Design the link that grips a servo motor's plain shaft and drives the first sun gear of a gearbox, and lets go again when the motor is removed. From the motor's flange face, the 19 mm shaft reaches to station 40. A 30 × 55 × 13 mm bearing sits at 22.5 to 35.5, held by retaining rings; the outer one starts at 20.5 and its eyes reach in to 21.7 mm from the axis. The sun, with a 10 mm bore, lies at 43 to 54. Before it the link passes a disc with a 26 mm hole. Behind the bearing there is a room 60 mm wide, from 3.5 to 17.5, narrowing to 55. A key can enter crosswise at station 9.75, 14.5 mm off the axis. Torque reaches 9 Nm, speed 2,500 rpm.

The hub is turned from quenched and tempered 42CrMo4, which suits springing jaws and ground seats alike.

A 46 mm collar ends 1 mm short of the outer retaining ring. A slit and a cross cut, each 1.5 mm wide, free two jaws, and one M6 screw in line with the key hole closes them. The cross cut runs 6 mm past the axis, so the jaws are soft and take only about a quarter of the screw's force. At 11.7 kN the rest grips with 2 × 0.12 × 8,750 N × 9.5 mm = 20 Nm, over twice the need.

The 30 mm journal and the 10.03 mm nose, a press fit for the sun, are ground. At 9 Nm the nose sees 45 MPa of shear. A 24 mm neck passes the disc with 1 mm to spare. A flat 18.8 mm from the axis balances cuts and screw.

The model, in build123d:

```python
"""Clamp hub."""

from build123d import *

LEAD_IN = 0.5
EDGE = 0.3
PRESS = 0.03
K5 = 0.01
CLEARANCE = {3: 3.4, 4: 4.5, 5: 5.5, 6: 6.6, 8: 9}
B6005 = (25, 47, 12)
B6006 = (30, 55, 13)
SHAFT_CLIP = {20: (19, 1.2, 2.6), 25: (23.9, 1.2, 3), 30: (28.6, 1.5, 3.5)}  # DIN 471: groove, thickness, width
BORE_CLIP = {40: (42.5, 1.75, 3.9), 47: (49.5, 1.75, 4.4), 52: (55, 2, 4.7), 55: (58, 2, 5)}  # DIN 472
CLIP_PLAY = 0.1
MOTOR_SHAFT_D, MOTOR_SHAFT_LENGTH = 19, 40  # IEC 60072
FACE_X = 109.5
OUTPUT_PILOT_HEIGHT = 3
FACE_1 = 10
FACE_2 = 13
CARRIER_1 = 5
CARRIER_2 = 10.5
WASHER = 0.5
END_WASHER = 1
END_PLAY, FLOAT = 0.1, 0.2  # of a planet between its washers, and of the input carrier each way
SUPPORT_WASHER = (25, 35, 0.5)  # DIN 988; it also backs the output pins
BEARING_RECESS = 1.5
PRELOAD = 0.085  # each output bearing's inner ring is drawn in this far: on their press fits, the pair stands back to back under about 400 N
OUTER_BEARING_X = FACE_X + OUTPUT_PILOT_HEIGHT - BEARING_RECESS - B6005[2]
OUTPUT_CLIP_X = OUTER_BEARING_X - BORE_CLIP[47][1]
INNER_BEARING_X = OUTPUT_CLIP_X - B6005[2]
CARRIER_2_X = INNER_BEARING_X + PRELOAD - SUPPORT_WASHER[2] - CARRIER_2
PLANET_2_X = CARRIER_2_X - WASHER - END_PLAY / 2 - FACE_2
PIN_2_X = PLANET_2_X - END_PLAY / 2 - END_WASHER
CARRIER_1_X = PIN_2_X - FLOAT - CARRIER_1
PLANET_1_X = CARRIER_1_X - WASHER - END_PLAY / 2 - FACE_1
SUN_1_X = PLANET_1_X - 1
SUN_1 = FACE_1 + 1
INPUT_BEARING_X = 22.5
CLAMP_X, CLAMP_D, CLAMP_LENGTH, CLAMP_NECK_D = 3.5, 46, 16, 35
CLAMP_SCREW_X, CLAMP_SCREW_R, CLAMP_SEAT, CLAMP_SLIT, CLAMP_CUT_X = 9.75, 14.5, 6, 1.5, 17.5
CLAMP_BOLT, CLAMP_SPOT_D = (6, 20), 10.5
CLAMP_CUT_PAST = 6  # the cross cut runs this far past the axis, so that the jaws close on a quarter of the screw's force
CLAMP_FLAT, CLAMP_FLAT_ANGLE = 18.8, 254  # from the axis, on the collar's heavy side
HUB_JOURNAL_END_X, HUB_NECK_D, HUB_NOSE_D, HUB_FLOOR_X = 39, 24, 10, MOTOR_SHAFT_LENGTH + 0.5
INPUT_SEAT_END = INPUT_BEARING_X + B6006[2]
HUB = [(CLAMP_D, CLAMP_X, LEAD_IN), (CLAMP_D, CLAMP_X + CLAMP_LENGTH, LEAD_IN), (CLAMP_NECK_D, CLAMP_X + CLAMP_LENGTH), (CLAMP_NECK_D, INPUT_BEARING_X, EDGE),
       (B6006[0] + K5, INPUT_BEARING_X), (B6006[0] + K5, HUB_JOURNAL_END_X, LEAD_IN), (HUB_NECK_D, HUB_JOURNAL_END_X), (HUB_NECK_D, SUN_1_X, LEAD_IN),
       (HUB_NOSE_D + PRESS, SUN_1_X), (HUB_NOSE_D + PRESS, SUN_1_X + SUN_1 - 0.5, LEAD_IN)]
HUB_BORE = [(MOTOR_SHAFT_D + 0.02, CLAMP_X, 0.8), (MOTOR_SHAFT_D + 0.02, HUB_FLOOR_X)]
HUB_GROOVE = (SHAFT_CLIP[30][0], INPUT_SEAT_END, SHAFT_CLIP[30][1] + CLIP_PLAY)
UP = (Align.CENTER, Align.CENTER, Align.MIN)
DOWN = (Align.CENTER, Align.CENTER, Align.MAX)
CUT = Mode.SUBTRACT


def section(outside, inside=None):
    """The half section between two outlines, to be revolved about Z; without an inner one it reaches the axis."""
    points = [*outside, *reversed(inside or [(0, outside[0][1]), (0, outside[-1][1])])]
    with BuildSketch(Plane.XZ) as half:
        Polygon(*[(d / 2, z) for d, z, *_ in points], align=None)
        for d, z, *edge in points:
            if any(edge):
                corner = half.vertices().sort_by_distance((d / 2, z, 0))[0]
                (chamfer if edge[0] > 0 else fillet)(corner, abs(edge[0]))
    return half.sketch


def bored(outline):
    """What a boring tool takes away inside an outline; a broken first or last corner opens onto an end face."""
    low, high = outline[0], outline[-1]
    start = [(low[0] + 4, low[1] - 2), (low[0] + 4, low[1])] if len(low) > 2 else []
    end = [(high[0] + 4, high[1]), (high[0] + 4, high[1] + 2)] if len(high) > 2 else []
    return section([*start, *outline, *end])


def groove(floor, z, width, towards):
    return section([(floor, z), (floor, z + width)], [(towards, z), (towards, z + width)])


CLAMP_SCREW = Plane((CLAMP_SEAT, CLAMP_SCREW_R, CLAMP_SCREW_X), z_dir=(1, 0, 0))

with BuildPart() as hub:
    revolve(section(HUB), Axis.Z)
    revolve(bored(HUB_BORE), Axis.Z, mode=CUT)
    revolve(groove(*HUB_GROOVE, CLAMP_D), Axis.Z, mode=CUT)
    # a slit along the collar and a cut across it free the two jaws
    Box(CLAMP_SLIT, CLAMP_D, CLAMP_CUT_X, align=(Align.CENTER, Align.MIN, Align.MIN), mode=CUT)
    with Locations((0, -CLAMP_CUT_PAST, CLAMP_CUT_X)):
        Box(2 * CLAMP_D, CLAMP_D, CLAMP_SLIT, align=(Align.CENTER, Align.MIN, Align.MAX), mode=CUT)
    with Locations(CLAMP_SCREW):
        Cylinder(CLAMP_SPOT_D / 2, CLAMP_D, align=UP, mode=CUT)
        Cylinder(CLEARANCE[CLAMP_BOLT[0]] / 2, CLAMP_SEAT, align=DOWN, mode=CUT)
        Cylinder(CLAMP_BOLT[0] / 2, CLAMP_D, align=DOWN, mode=CUT)
    # a flat opposite the cuts balances the hub with its screw
    with PolarLocations(CLAMP_FLAT, 1, CLAMP_FLAT_ANGLE):
        Box(CLAMP_D, CLAMP_D, CLAMP_X + CLAMP_LENGTH, align=(Align.MIN, Align.CENTER, Align.MIN), mode=CUT)

result = hub.part
```
